Above a robot's rear display, a sloping white surround must lead from the cover glass out to the edges of the covers round it: a separate top cap and, up to about 259 mm above the window's centre, two side shells. The glass leans 5 degrees. The visible window is 520 mm high, 280 mm wide at its top and 294 mm at its middle, with 30 mm corners, and the surround runs from 144 mm above the window's centre round the top; it widens by 0.7 mm for each mm of height above the glass, as the covers' opening does. The space between the glass and the covers' inner faces is about 20 mm deep at the top and less at the sides, the glass itself ends 264 mm above the window's centre, and 2,400 are needed a year.

The slope faces rearward while a cap like this leaves its mould upward, so a surround in one piece with the cap would lock in the tool. As a piece of its own it is drawn square to the glass, and the 35 degree slope gives ample draft.

It is an arch of white ABS, 2.5 mm thick. Its foot is bonded to the glass with a 0.15 mm adhesive line, so no screw shows. Its outer edge stops 0.3 mm short of the inner faces of the cap and the side shells. They hide that edge, and the gap lets the cap come off alone.

The gate needs a place that nobody sees. A 3 mm pip on the back, 267 mm above centre, takes it, just clear of the top of the glass.

The model, in build123d:

```python
"""Display brow. The upper part of the display's reveal, parted from the cap along its crease so that both leave their moulds. The origin lies on the floor, 591 mm below the window's centre and 206.5 mm ahead of it; z points up and the display faces -y."""

from functools import cache
from math import hypot, radians, tan
from build123d import *

SIDES = (-1, 1)  # left, right
WALL = 3  # mouldings
BOND = 0.15
BODY_ROWS = (
    (200, 244, 252, 256, -10, 0.65, 0.85, 0),
    (310, 241, 250, 253, -13, 0.655, 0.85, 0),
    (405, 237, 248, 250, -19, 0.665, 0.85, 0),
    (490, 233, 241, 246, -27, 0.67, 0.855, 0),
    (565, 227, 224, 241, -34, 0.685, 0.86, 0),
    (630, 220, 200, 234, -40, 0.725, 0.875, 0.01),
    (690, 212, 177, 227, -45, 0.765, 0.89, 0.03),
    (745, 203, 156, 219, -50, 0.8, 0.91, 0.055),
    (790, 195, 141, 212, -54, 0.82, 0.93, 0.08),
    (825, 188, 132, 208, -56, 0.83, 0.94, 0.1),
    (850, 182, 127, 204, -57, 0.83, 0.94, 0.115),
    (868, 177, 123, 198, -57, 0.83, 0.93, 0.122),
    (882, 169, 118, 192, -57, 0.835, 0.91, 0.125),
    (892, 159, 111, 186, -57, 0.85, 0.89, 0.125),
    (899, 147, 104, 180, -57, 0.87, 0.87, 0.125),
    (903, 136, 98, 173, -57, 0.89, 0.86, 0.125),
    (905, 125, 92, 165, -57, 0.91, 0.85, 0.125),
)
PANE = Plane(Pos(0, -206.5, 591) * Rot(85, 0, 0))  # outer face of the rear pane
PANE_W = 294
PANE_END_W = 280
PANE_H = 520
PANE_R = 30
PANE_LAP = 4
PANE_FLARE = 0.7  # the reveal widens so much for each mm of depth
BROW_Z = 735
BROW_PIP, BROW_PIP_AT = (3, 12), (0, PANE_H / 2 + PANE_LAP + 3, BOND)  # the brow is gated on a pip on its back, above the pane


def level(z, half, front, back, widest, full_front, full_back, fall):
    """One section: four fair quarters. A fullness of 0.55 is an ellipse, 1 nearly a square."""
    edges = []
    for side, end, full, way in ((1, front, full_front, 1), (-1, front, full_front, -1), (-1, -back, full_back, 1), (1, -back, full_back, -1)):
        poles = ((half, widest), (half, widest + full * (end - widest)), (full * half, end), (0, end))
        edges.append(Edge.make_bezier(*[(side * x, y, z - fall * y) for x, y in poles[::way]]))
    return Wire(edges)


@cache
def skin(rows, inset=0.0):
    """The solid through the rows, or the one that lies inset inside it."""
    sizes = []
    for k, (z, half, front, back, widest, full_front, full_back, fall) in enumerate(rows):
        a, b = rows[max(k - 1, 0)], rows[min(k + 1, len(rows) - 1)]
        leans = [(a[i] - b[i]) / (b[0] - a[0] + way * (b[7] * b[i] - a[7] * a[i])) for i, way in ((1, 0), (2, -1), (3, 1))]
        if k == len(rows) - 1 and fall:
            drop, steps = inset, [inset / 8] * 3
        else:
            drop = inset * leans[0] / hypot(1, leans[0]) if 0 < k < len(rows) - 1 else (inset if k == 0 else -inset) / 2
            steps = [inset * hypot(1, lean) - drop * lean for lean in leans]
        eased = [full + (full - 0.55) * steps[0] / half for full in (full_front, full_back)]
        sizes.append((z - drop, half - steps[0], front - steps[1], back - steps[2], widest, *eased, fall))
    between = lambda t: [a + t * (b - a) + t * (t - 1) * (a - 2 * b + c) / 2 for a, b, c in zip(*sizes[:3])]
    return Solid.make_loft([level(*row) for row in (sizes[0], between(0.3), between(0.65), sizes[1], between(1.5), *sizes[2:])] if len(rows) > 5 else [level(*row) for row in sizes])


def body(inset=0.0):
    return skin(BODY_ROWS, inset)


def pane_outline(grow=0.0, height=0.0):
    """The rear window: a rectangle with bowed sides."""
    w, end, h = PANE_W / 2 + grow, PANE_END_W / 2 + grow, PANE_H / 2 + grow
    with BuildSketch(Plane.XY.offset(height)) as outline:
        with BuildLine():
            for s in SIDES:
                ThreePointArc((s * end, -h), (s * w, 0), (s * end, h))
                Line((-end, s * h), (end, s * h))
        make_face()
        fillet(outline.vertices(), PANE_R + grow)
    return outline.sketch.face()


def reveal(inset=0.0):
    """The funnel that leads in to the rear pane."""
    floor, grow = 1.5 - inset, inset * (hypot(1, PANE_FLARE) - PANE_FLARE)
    return PANE * Solid.make_loft([pane_outline(grow + PANE_FLARE * h, floor + h).outer_wire() for h in (-4, 36)], ruled=True)


def peg(at, way, d, length, draft=1.0):
    """A round form that widens along `way`."""
    plane = Plane(at, z_dir=way)
    return Solid.make_cone(d / 2, d / 2 + length * tan(radians(draft)), length, plane) if draft else Solid.make_cylinder(d / 2, length, plane)


def block(x, y, z):
    return Solid.make_box(x[1] - x[0], y[1] - y[0], z[1] - z[0], Plane((x[0], y[0], z[0])))


def slab(low, high, plane=Plane.XY):
    return plane * block((-400, 400), (-400, 400), (low, high))


with BuildPart() as brow:
    add(reveal(2.5))
    add(slab(BOND, 30, PANE) & slab(BROW_Z, 900), mode=Mode.INTERSECT)
    add(reveal(), mode=Mode.SUBTRACT)
    add(body(WALL + 0.3), mode=Mode.INTERSECT)
    add(peg(PANE.from_local_coords(BROW_PIP_AT), PANE.z_dir, *BROW_PIP) - reveal(1))

result = brow.part
```
